- A carriage runs along a machine's bottom rail. At each end of its travel this part holds the shock absorber that stops the carriage's foot.
- Datum: the rail's top front edge. The rail is 100 mm high, with a 6 mm wall, corners rounded to 8 mm and a free front face.
- The shock absorber has an M20 × 1.5 body and lies parallel to the rail. Its axis is 8 mm ahead of the front face and 36 mm above the top. Two thin nuts, 30 mm across flats, lock it.
- A 4 mm thick track lies on the rail's top from 5.5 mm behind the front face; stay clear of it.
- Load: 25 J over a 20 mm stroke, 1,250 N on average along the rail.
- Needed: 40 a year, for a dry and dusty hall.

The load pushes square to a plate that stands across the rail, so the plate's thickness does the work. It is laser-cut from 8 mm S355 and welded by a straight edge that runs 60 mm down the rail's front face.

The weakest section is where the rail's rounded corner ends, 8 mm below its top, and the plate is 24.4 mm wide: 1,250 N × 44 mm / (24.4 × 8² / 6) = 211 MPa. That holds for the average force only. A hydraulic shock absorber peaks at about 1.2 to 1.5 times its average, which makes 253 to 317 MPa. S235 would bear the average but yield at the peak, at 235 MPa, so the plate is of S355, whose yield of 355 MPa covers this. The shock absorber's peak force is still to be tested.

Above that it widens to 40 mm, centred on the shock absorber, so that the nuts, 34.6 mm over their corners, bear fully. The bore is 20.5 mm.

The widened head reaches 12 mm back over the rail. Its underside slopes from 4 to 10 mm above the rail, so it passes over the track. Being flat, one shape serves both ends of the travel.

CAD program (CadQuery, mm):

```python
"""Buffer lug. The origin lies on the rail's top front edge; x points back over the rail, y up and z along the rail."""

import cadquery as cq

BUFFER_Z = 36
BUFFER_SEAT = 20.5
LOW_BUFFER_Y = -8
LUG_T = 8  # S355; S235 would yield at the shock absorber's peak force


def make_buffer_lug():
    return (
        cq.Workplane("XY")
        .polyline([(-14, -60), (0, -60), (0, 4), (12, 10), (12, BUFFER_Z + 22), (-28, BUFFER_Z + 22), (-28, 10)])
        .close()
        .extrude(LUG_T)
        .edges("|Z")
        .edges(">Y")
        .fillet(8)
        .faces(">Z")
        .workplane(origin=(0, 0, 0))
        .moveTo(LOW_BUFFER_Y, BUFFER_Z)
        .hole(BUFFER_SEAT)
    )


result = make_buffer_lug()
```
